- Covers a mower's control box and serves as its operating panel, read from behind the machine.
- Datum: x forward from the frame's rear face, y from the centre, z up from the frame.
- Box: 530 wide, from x 1.5 to 158. The end walls' tops fall from z 226 in front to 193 at the rear. Both end walls have air openings.
- Threads in the box: M5 in front at y ±175, z 217, and behind at y ±175, z 163.
- Beside the box, frame tubes stand at y ±270. Only screw heads may pass the frame's rear face.
- To be carried: a start button, a lamp selector and a key switch (22 mm barrels), a charging socket (22 mm body, two M3 screws 34 apart) and a snap-in meter for a 26 x 50 opening.
- Rain; taken off for battery work.
- 500 a year.

The top follows the box's slope of 13 degrees, so it drains to the rear and faces the operator. All devices sit in one row across it, 89 to 121 mm apart, which leaves room for a hand and for the nuts below.

Water must not run into the air openings. The top therefore reaches past both end walls and turns down 16 mm, as an eave. The eaves are 538 mm apart outside, which leaves 1 mm to the frame's tubes and 2.5 mm to the walls. In front a 23 mm lip hangs over the wall; behind, the sheet covers the back down to 2 mm above its foot.

The four screws go in horizontally through the lip and the back, so none pierces the roof. Their 6.6 mm holes give an M5 screw enough play for a welded, coated box. The lid itself needs play lengthwise too: the box measures 156.5 mm outside, and the powder on four faces takes about 0.3 mm, so a lid of 156.5 mm inside would jam on it. The back already lies flush with the frame's rear face, so the play is in front: the lip stands 1 mm off the wall, for 157.5 mm inside, which leaves about 0.7 mm after coating.

It is 1.5 mm DC01, laser-cut, with the eaves folded first, and powder-coated.

The part in build123d (millimetres):

```python
"""Box lid. Its eaves hang over both ends of the box, between the frame's tubes.

The origin lies on the ground, 460 ahead of the frame's rear face and 357 below the box's foot.
"""

from math import acos, cos, radians, sin, tan
from build123d import *

RIGHT, LEFT = -1, 1
SIDES = (RIGHT, LEFT)
EDGE_BREAK = 0.3  # on the large sheet pieces, which are brushed in the flat
CLEAR = {3: 3.4, 4: 4.5, 5: 5.5, 6: 6.6, 8: 9, 10: 11}
PLATE_T = 4
BEAM_Z = 361
BOX_T, BOX_Y, BOX_FRONT, BOX_REAR = 1.5, 265, -302, -458.5
BOX_Z = BEAM_Z - PLATE_T
LID_Z, LID_SLOPE, LID_LIP = 588, 13, 23
LID_EAVE, LID_PLAY = 16, 1  # the play is lengthwise, between the lip and the box, and the powder takes 0.3 of it
LID_SCREW_Y, LID_SCREW_Z = 175, (574, 520)
PANEL_X, PANEL_HOLE = -381, 22.3
SOCKET_Y, METER_Y, START_Y, SELECTOR_Y, KEY_Y = -209, -120, -24, 97, 218
SOCKET_SCREWS, METER_HOLE = 34, (26, 50)


def lid_z(x, under=0):
    return LID_Z - (BOX_FRONT + BOX_T - x) * tan(radians(LID_SLOPE)) - under / cos(radians(LID_SLOPE))


def outline(*corners):
    """A closed sketch through corners (x, y) or (x, y, radius)."""
    if sum(a[0] * b[1] - b[0] * a[1] for a, b in zip(corners, corners[1:] + corners[:1])) < 0:
        corners = corners[::-1]
    points, runs = [Vector(c[0], c[1]) for c in corners], []
    for k, (p, c) in enumerate(zip(points, corners)):
        if len(c) < 3 or not c[2]:
            runs.append([p])
            continue
        u, v = (points[k - 1] - p).normalized(), (points[(k + 1) % len(points)] - p).normalized()
        half = acos(u.dot(v)) / 2
        runs.append([p + u * (c[2] / tan(half)), p + (u + v).normalized() * (c[2] / sin(half) - c[2]), p + v * (c[2] / tan(half))])
    edges = []
    for run, following in zip(runs, runs[1:] + runs[:1]):
        if len(run) == 3:
            edges.append(Edge.make_three_point_arc(*run))
        if (following[0] - run[-1]).length > 1e-6:
            edges.append(Edge.make_line(run[-1], following[0]))
    return Face(Wire(edges))


def folded(path, t, r=None):
    """Section of a sheet t thick that lies to the left of path; bends have the inside radius r, or a corner's own."""
    points = [Vector(p[0], p[1]) for p in path]
    ways = [(b - a).normalized() for a, b in zip(points, points[1:])]
    near, far = [], []
    for k, p in enumerate(points):
        u, v = ways[max(k - 1, 0)], ways[min(k, len(ways) - 1)]
        q = p + Vector(-u.Y - v.Y, u.X + v.X) * (t / (1 + u.dot(v)))
        inside = path[k][2] if len(path[k]) > 2 else r or t
        radii = (0, 0) if k in (0, len(ways)) else (inside + t, inside) if u.cross(v).Z > 0 else (inside, inside + t)
        near.append((p.X, p.Y, radii[0]))
        far.append((q.X, q.Y, radii[1]))
    return outline(*near, *far[::-1])


def brush(part, edge):
    """Breaks the cut edges on both skins of the sheet piece that is being built; round holes keep theirs, and with no edge it stays as the laser leaves it."""
    if not edge:
        return
    beside, skins, cut = {}, part.faces().sort_by(SortBy.AREA)[-2:], []
    for face in part.faces():
        for rim in face.edges():
            beside.setdefault(rim, []).append(face)
    for face in skins:
        for rim in face.edges():
            other, middle = next((f for f in beside[rim] if f != face), face), rim @ 0.5
            if face.normal_at(middle).dot(other.normal_at(middle)) < 0.999:
                cut.append(rim)
            elif other not in skins:
                skins.append(other)
    chamfer([rim for rim in cut if not rim.is_closed], edge)


def along(origin, way, x_dir=None):
    """A place whose z points that way."""
    return Plane(origin, x_dir=x_dir or ((0, 1, 0) if abs(way[0]) > 0.9 else (1, 0, 0)), z_dir=way).location


PANEL = Plane((PANEL_X, 0, lid_z(PANEL_X)), x_dir=(cos(radians(LID_SLOPE)), 0, sin(radians(LID_SLOPE))), z_dir=(-sin(radians(LID_SLOPE)), 0, cos(radians(LID_SLOPE))))
edge = EDGE_BREAK

front, rear, half = BOX_FRONT + LID_PLAY + BOX_T, BOX_REAR - BOX_T, BOX_Y + 0.5
eave, ends = half + 2 * BOX_T + 0.5, [(x - PANEL_X) / cos(radians(LID_SLOPE)) for x in (rear + 3 * BOX_T, front - 3 * BOX_T)]
with BuildPart() as part:
    with BuildSketch(Plane.XZ):
        add(folded([(front, LID_Z - LID_LIP), (front, lid_z(front)), (rear, lid_z(rear)), (rear, BOX_Z + 2)], BOX_T))
    extrude(amount=half, both=True)
    with BuildSketch(Plane(PANEL.origin + PANEL.x_dir * ends[0], x_dir=(0, 1, 0), z_dir=PANEL.x_dir)):
        add(folded([(eave, -LID_EAVE), (eave, 0), (-eave, 0), (-eave, -LID_EAVE)], BOX_T))
    extrude(amount=ends[1] - ends[0])
    brush(part, edge)
    with BuildSketch(PANEL):
        with Locations(*[(0, y) for y in (SOCKET_Y, START_Y, SELECTOR_Y, KEY_Y)]):
            Circle(PANEL_HOLE / 2)
        with Locations(*[(0, SOCKET_Y + s * SOCKET_SCREWS / 2) for s in SIDES]):
            Circle(CLEAR[3] / 2)
        with Locations((0, METER_Y)):
            Rectangle(*METER_HOLE)
    extrude(amount=-BOX_T, mode=Mode.SUBTRACT)
    with Locations(*[along((x, s * LID_SCREW_Y, z), (way, 0, 0)) for x, z, way in zip((front, rear), LID_SCREW_Z, (1, -1)) for s in SIDES]):
        Hole(CLEAR[6] / 2, BOX_T)

result = part.part
```
